- Joins a drone's folding arm socket to the box under its motor.
- Datum: the stop inside the socket, x outward. The box's stop is at x = 361.5 mm.
- Both seats are 30.15 mm bores with split clamps. The socket grips up to x = 43.5 mm, the box from 327.5 mm.
- Level, fitted 4 mm bolts cross the axis at x = 14.5 and 345.5 mm. They alone set the motor upright.
- The rotor lifts with up to 80 N, 368 mm beyond the socket's mouth.
- Three leads run inside, and a plug of 16 x 8.4 mm must pass.
- Outdoors, in spray mist.
- 1,800 a year.

Bending at the socket's mouth decides the section: 80 N x 368 mm = 29 N m. A 30 x 1 mm tube in 6061-T6 has a section modulus of 639 mm³, so it sees 46 MPa, and it bends about 2 mm at the rotor. The 28 mm bore passes the plug.

It is stock tube sawn to 360.5 mm, which leaves 0.5 mm at each stop, so the bolts and not the ends set its place. The cross holes are 14 and 345 mm from the inner end. They are level, so they lie where bending stress is near zero. Both are drilled and reamed to H7 in one jig, because any twist between them would tilt the motor.

CAD program (CadQuery, mm):

```python
"""Arm tube. x = 0 is its inner end, 0.5 mm outward of the stop in the socket; TUBE_FROM and TUBE_TO are measured from the drone's centre."""

import cadquery as cq

ROTOR_R = 650
FOLD_R = 224
SOCKET_END = 58
TUBE_D, TUBE_WALL = 30, 1
TUBE_GRIP = 45
BOX_GRIP = 34
TUBE_END_PLAY = 0.5
BUSH_FLANGE = (29.5, 1.5)
SOCKET_BOLT = 29
CROSS_BOLT_D = 4
COLLAR_END = -84
BOX_BOLT = -66
TUBE_FROM = FOLD_R + SOCKET_END - TUBE_GRIP + BUSH_FLANGE[1] + TUBE_END_PLAY
TUBE_TO = ROTOR_R + COLLAR_END + BOX_GRIP - TUBE_END_PLAY

TUBE_HOLES = (FOLD_R + SOCKET_BOLT - TUBE_FROM, ROTOR_R + BOX_BOLT - TUBE_FROM)

tube = (
    cq.Workplane("YZ")
    .circle(TUBE_D / 2)
    .circle(TUBE_D / 2 - TUBE_WALL)
    .extrude(TUBE_TO - TUBE_FROM)
)
cross_bolts = (
    cq.Workplane("XZ")
    .pushPoints([(x, 0) for x in TUBE_HOLES])
    .circle(CROSS_BOLT_D / 2)
    .extrude(TUBE_D, both=True)
)

result = tube.cut(cross_bolts)
```
